- Member, one each side, that joins a crank to the farther of two rope-gripping blocks; 2,400 a year.
- Origin at the crank pin, x toward the load, y up. Block pivots at (322.9, −72.3) and (398.9, −72.3). All pin ends are just under 12 mm and turn in it.
- A 31 mm crank collar rocks between (−6.6, −32.3) and (8.4, −31.9).
- The nearer block's own flat member moves below in the same plane. Its upper edge falls from y = −48 at x = 20 to −57 at x = 245, and it ends at x = 260.
- Four cams end 0.25 mm inside this part, centred about 6 mm below the crank pin's height, between x = 125 and 422. Nothing else keeps them in endways.
- Thickness available: 5.3 mm.
- Pull: 16 kN; oiled, gritty.

This member has two jobs: to carry 16 kN past the nearer block, and to be the end wall for four cams. A flat plate does both. It is 5 mm thick, laser cut from 450 HB wear plate, because the pins turn in it at 16,000 / (12 × 5) = 267 MPa. The holes are reamed to 12 mm.

From the crank eye, 16.8 mm in radius to pass the collar, it runs as a band about 40 mm deep above the other member. Past that member's end a 30 mm hollow lets the lower edge drop to the pivots, which have 15 mm eyes.

The upper edge stays almost level to the far end instead of following the drop. That keeps plate in front of at least part of every cam end, so the cams need no clips or heads. Another hollow, of 16 mm radius, clears the collar at the far end of the crank's swing.

CAD program (FreeCAD, mm):

```python
"""Rear slide. Runs over the front slide and past the ends of all four cams, then drops to the pivots of the rear block.

The origin here is not the crank pin, which stands at (143.6, 32.3); take that off to get the brief's places.
"""

import FreeCAD as App
import Part
from FreeCAD import Vector
from math import acos, asin, atan2, cos, degrees, radians, sin


def lean(length, angle):
    """A step in the side view that leans by angle from upright toward the load."""
    return Vector(length * sin(radians(angle)), length * cos(radians(angle)), 0)


def heading(a, b):
    return degrees(atan2(b.y - a.y, b.x - a.x))


def hinged(a, to_a, b, to_b):
    """The pin that joins two links from a and b, on the left of the way from a to b."""
    span = (b - a).Length
    return a + lean(to_a, 90 - heading(a, b) - degrees(acos((span**2 + to_a**2 - to_b**2) / (2 * span * to_a))))


LEVER_SHAFT = Vector(78, 38, 0)
CRANK_SHAFT = Vector(137, 0, 0)
PLATE = 5
PIN_END_D = 12
FORWARD_LEAN, FORWARD_SWING = 33.5, 70  # it is drawn at the end of its swing toward the load
DRIVE_ARM = 30
COLLAR_D = 31
THROW = 33
CRANK_ARM = 76
CRANK_LEAN = 11.5
COLLAR_CLEAR = COLLAR_D / 2 + 0.5
SLIDE_EYE_R = THROW - COLLAR_CLEAR - 0.2
DRIVE_PINS = LEVER_SHAFT + lean(DRIVE_ARM, FORWARD_LEAN), CRANK_SHAFT + lean(CRANK_ARM, CRANK_LEAN)
DRIVE_LINK = (DRIVE_PINS[1] - DRIVE_PINS[0]).Length
CRANK_PINS = CRANK_SHAFT - lean(THROW, CRANK_LEAN), CRANK_SHAFT + lean(THROW, CRANK_LEAN)
BLOCKS, CAM_PITCH = (Vector(358.5, -40, 0), Vector(542.5, -40, 0)), 76  # the pivots nearer the load
PIVOTS = [(block - Vector(CAM_PITCH, 0, 0), block) for block in BLOCKS]


def belt(*discs):
    """The outline of a belt laid anticlockwise round (centre, radius) discs; a negative radius is a hollow corner."""
    following_discs, runs = discs[1:] + discs[:1], []
    for (a, ra), (b, rb) in zip(discs, following_discs):
        way = radians(heading(a, b)) + asin((ra - rb) / (b - a).Length)
        out = Vector(sin(way), -cos(way), 0)
        runs.append((a + out * ra, b + out * rb))
    edges = []
    for (start, end), (following, _), (centre, r) in zip(runs, runs[1:] + runs[:1], following_discs):
        chord = following - end
        middle = centre + Vector(chord.y, -chord.x, 0) * (r / chord.Length)
        edges.append(Part.LineSegment(start, end).toShape())
        edges.append(Part.Arc(end, middle, following).toShape())
    return Part.Wire(edges)


def crank_lean(forward_lean):
    """How far the crank leans for a lean of the forward lever."""
    return 90 - heading(CRANK_SHAFT, hinged(LEVER_SHAFT + lean(DRIVE_ARM, forward_lean), DRIVE_LINK, CRANK_SHAFT, CRANK_ARM))


def plate(outline, holes, thickness=PLATE):
    """A flat piece on z = 0, with (centre, diameter) holes."""
    piece = Part.Face(outline).extrude(Vector(0, 0, thickness))
    for centre, d in holes:
        piece = piece.cut(Part.makeCylinder(d / 2, thickness, centre))
    return piece


crank, (long, short) = CRANK_PINS[1], PIVOTS[1]
collar = crank - lean(THROW, crank_lean(FORWARD_LEAN - FORWARD_SWING))
outline = belt((crank, SLIDE_EYE_R), (collar, -COLLAR_CLEAR), (Vector(285, 18, 0), 30), (Vector(400, -46, 0), -30),
               (long, 15), (short, 15), (short + Vector(16, 56, 0), 8), (Vector(330, 127, 0), -100),
               (Vector(215, 10, 0), 32))

result = plate(outline, [(p, PIN_END_D) for p in (crank, long, short)])
Part.show(result)
```
